This is the most heavily loaded intermediate gear of a micro servo, just before the output. It turns on a fixed steel pin of 1.2 mm diameter. Heights are in mm from the top of the gear beneath it.

- Driven at 3.4:1 by a ten-tooth pinion: module 0.258, 27° pressure angle, 3.21 over tips, 5.7 away, height −0.15 to 2.2.
- Drives, at 25:8, a 25-tooth wheel on that same axis: module 0.344, 27°, 9.16 over tips, height 2.25 to 6.65.
- Housing: side walls 4.9 from the pin, up to a ceiling at 3.15; above that a recess for the pinion, open toward the driven wheel, with its wall 1.94 from the pin; a fixed face overhead at 6.8.
- Worst load: 36 N tangential at the 25-tooth wheel, for seconds, either way. Normal work is a third of that.
- About 265 rpm, greased; air may be dry or damp.
- Mass and cost must stay low, at 1,000,000 a year.

The pinion decides this part. Its eight teeth have to carry 36 N while leaving plastic round a 1.2 mm pin. The 25-tooth wheel and its ratio fix that number. With eight teeth and a shifted profile, 0.43 mm remains over the 1.24 mm bore.

The pinion is 3.58 mm over tips and 4.65 mm long, to span the driven wheel. I estimate 50 MPa in its teeth at the worst load with the gears on their true centres, and 59 MPa once that load has taken up the play in the bearings; the 34-tooth wheel's teeth bear nearly as much. PA6 yields at about 60 MPa dry and 50 damp. So there is no reserve in dry air, and in damp air a PA6 gear misses the worst load: its teeth are 18% over yield. Before the mould is cut, the material must change to acetal, which yields at about 65 MPa and loses little in damp air. That leaves about 10%, and as the driven wheel is acetal too, the pair depends on its grease. Brass would be stronger but about six times as heavy as acetal.

The 34-tooth wheel is 9.20 mm over tips and 2.0 mm thick. It is moulded in one with the pinion and supports its lower end. Overall height is 6.65 mm, which leaves 0.05 mm below and 0.1 mm above.

CAD program (build123d, mm):

```python
"""Third gear. Origin: on its axis, at the underside of the wheel, which is 0.05 above the top of the gear beneath. WHEEL_Z and GEAR_TOP count from the servo's base."""

from math import acos, cos, pi, radians, sin, tan
from build123d import *

STACK_PLAY = 0.05
RUN_PLAY = 0.04
LEAD_IN, SMALL_LEAD_IN, EDGE_BREAK = 0.3, 0.2, 0.1  # the small ones are for thin walls, teeth and the ends of thin shafts
TEETH = [(9, 50), (10, 40), (10, 34), (8, 25)]  # pinion and wheel of each stage
OUTPUT_X, PIN_X = 5.3, -0.4
MOTOR_X, CENTRE_PLAY = -5.6, 0.02
CENTRES = [PIN_X - MOTOR_X] + 3 * [OUTPUT_X - PIN_X]
MODULES = [2 * (centres - CENTRE_PLAY) / sum(pair) for centres, pair in zip(CENTRES, TEETH)]  # 0.176, 0.23, 0.26, 0.34
PRESSURE_ANGLE, SHIFT = [25, 25, 27, 27], [0.45, 0.36, 0.3, 0.33]
PINION_ADDENDUM, WHEEL_ADDENDUM = [0.87, 0.92, 0.92, 0.87], [1.24, 1.11, 1.12, 1.14]
BACKLASH, TIP_ROOM, ROOT_ROUND = 0.1, 0.15, 0.35
WHEEL_Z = [16.2, 17.1, 18.3, 20.5]  # undersides of the four wheels
WHEEL_T = [0.7, 1, 2, 4.4]  # their face widths
OUTPUT_TOP = WHEEL_Z[3] + WHEEL_T[3]
GEAR_TOP = [z + STACK_PLAY * way for z, way in ((WHEEL_Z[2], -1), (WHEEL_Z[3], -1), (OUTPUT_TOP, 1))]  # upper ends of the three compound gears
PIN_D = 1.2
UP = (Align.CENTER, Align.CENTER, Align.MIN)


def level(z, x=0):
    """A horizontal plane at height z, with its origin on the axis at x."""
    return Plane.XY.offset(z).shift_origin((x, 0, z))


def polar(radius, angle):
    return radius * cos(angle), radius * sin(angle)


def lead_in(diameter, size, facing):
    """The cone that chamfers the mouth of a hole at z = 0; facing is 1 if the mouth looks up, -1 if down."""
    with BuildPart() as cone:
        with BuildSketch(Plane.XZ):
            Polygon((0, 0), (diameter / 2 + size, 0), (diameter / 2 - size, -2 * facing * size), (0, -2 * facing * size), align=None)
        revolve(axis=Axis.Z)
    return cone.part


def tooth_lead_in(tip_radius):
    """The ring that chamfers the upper ends of a pinion's teeth at z = 0, so that its wheel slides into mesh."""
    with BuildPart() as ring:
        with BuildSketch(Plane.XZ):
            Polygon((tip_radius - SMALL_LEAD_IN, 0), (tip_radius + EDGE_BREAK, -SMALL_LEAD_IN - EDGE_BREAK), (tip_radius + EDGE_BREAK, 0), align=None)
        revolve(axis=Axis.Z)
    return ring.part


def tip_radius(stage, member):
    """Of that stage's pinion (member 0) or wheel (member 1)."""
    return MODULES[stage] * (TEETH[stage][member] / 2 + (PINION_ADDENDUM[stage] + SHIFT[stage], WHEEL_ADDENDUM[stage] - SHIFT[stage])[member])


def teeth(stage, member, first):
    """The outline of that stage's pinion or wheel, with involute flanks and round roots; the first tooth stands at that angle."""
    module, count, shift, alpha = MODULES[stage], TEETH[stage][member], (SHIFT[stage], -SHIFT[stage])[member], radians(PRESSURE_ANGLE[stage])
    base_r, tip_r = module * count / 2 * cos(alpha), tip_radius(stage, member)
    root_r = CENTRES[stage] - CENTRE_PLAY - tip_radius(stage, 1 - member) - module * TIP_ROOM
    foot_r = root_r + module * ROOT_ROUND
    start_r = max(base_r, foot_r)
    if start_r - foot_r < module / 10:
        foot_r = start_r

    def half_tooth(radius):
        angle = acos(min(base_r / radius, 1))
        return (pi / 2 + 2 * shift * tan(alpha) - BACKLASH / 2) / count + (tan(alpha) - alpha) - (tan(angle) - angle)

    flank = [start_r + (tip_r - start_r) * (k / 4) ** 1.5 for k in range(5)]
    step = 2 * pi / count
    with BuildSketch() as sketch:
        with BuildLine():
            for middle in (radians(first) + k * step for k in range(count)):
                rising, falling = ([polar(r, middle + side * half_tooth(r)) for r in flank] for side in (-1, 1))
                feet = [polar(foot_r, middle + turn) for turn in (-half_tooth(foot_r), half_tooth(foot_r), step - half_tooth(foot_r))]
                Spline(*rising)
                ThreePointArc(rising[-1], polar(tip_r, middle), falling[-1])
                Spline(*falling[::-1])
                if foot_r < start_r:
                    Line(feet[0], rising[0])
                    Line(falling[0], feet[1])
                ThreePointArc(feet[1], polar(root_r, middle + step / 2), feet[2])
        make_face()
    return sketch.sketch


def pinion(stage, facing):
    """That stage's pinion, with a tooth toward its wheel."""
    return teeth(stage, 0, facing)


def wheel(stage, facing):
    """That stage's wheel, with a gap toward its pinion."""
    return teeth(stage, 1, facing + 180 / TEETH[stage][1])


stage = 2
shaft = PIN_D
facing = (0, 0)

height = GEAR_TOP[stage] - WHEEL_Z[stage]
with BuildPart() as gear:
    extrude(wheel(stage, facing[0]), amount=WHEEL_T[stage])
    extrude(level(WHEEL_T[stage]) * pinion(stage + 1, facing[1]), amount=height - WHEEL_T[stage])
    Cylinder((shaft + RUN_PLAY) / 2, height, align=UP, mode=Mode.SUBTRACT)
    add(lead_in(shaft + RUN_PLAY, LEAD_IN, -1), mode=Mode.SUBTRACT)
    with Locations((0, 0, height)):
        add(tooth_lead_in(tip_radius(stage + 1, 0)), mode=Mode.SUBTRACT)

result = gear.part
```
